- Carries two wheels of a light toy car and turns with them; one axle in two also carries a pressed-on gear.
- From the car's centre line: it runs through plain holes in two plywood walls, each 2.5 mm thick with its middle at 19.5 mm. The wheels touch the floor at 39 mm. The floors of the wheels' blind hubs are at 42 mm.
- Holes in walls and hubs will be made to suit the axle. The wheels are pressed on by hand.
- Load: 15.6 N on each wheel when a child leans near the middle of the car, 25 N when the hand is right above this axle.
- Drag: the two axles together carry 1.0 N in normal running. With a friction of 0.3 in the wood and 30 mm wheels, they may cost at most 22 mN at the tread.
- Indoors, with splashes of salt water.
- 60,000 a year.

Strength wants a thick axle and the weak drive wants a thin one. Drag at the tread is 0.3 × 1.0 N × d/30: 20 mN at 2 mm, 25 mN at 2.5 mm. So 2 mm is the thickest common size that keeps within 22 mN.

The bending arm is 39 − 19.5 = 19.5 mm. With 15.6 N a wheel the stress is 15.6 × 19.5/0.785 = 390 MPa. Soft steel would bend. Plain cold-drawn C45 wire, which yields at 565 MPa or more, would bear that. But with the hand right above the axle it would see 25 × 19.5/0.785 = 620 MPa, 10% more than its yield, and could take a set. The next size up breaks the drag limit, but harder wire of the same size adds no drag. So I take C45 wire drawn harder, and order it to a yield of 700 MPa or more: 13% above the 620.

The length is 84 mm, from hub floor to hub floor. The rod is plain, so either end goes first. Both ends have a 0.3 mm chamfer to enter the hubs.

Wire is cut and pointed in a header, which keeps its drawn hardness and suits 60,000 a year. Tumbling removes burrs, and nickel plating resists the salt.

CAD program (CadQuery, mm):

```python
"""Axle."""

import cadquery as cq

AXLE_D, AXLE_L, AXLE_CHAMFER = 2, 84, 0.3  # C45 wire drawn harder, to yield at 700 MPa or more: a hand near the car's middle asks 390, one right above the axle 620

result = (
    cq.Workplane("XY")
    .circle(AXLE_D / 2)
    .extrude(AXLE_L / 2, both=True)
    .faces("<Z or >Z")
    .edges()
    .chamfer(AXLE_CHAMFER)
)
```
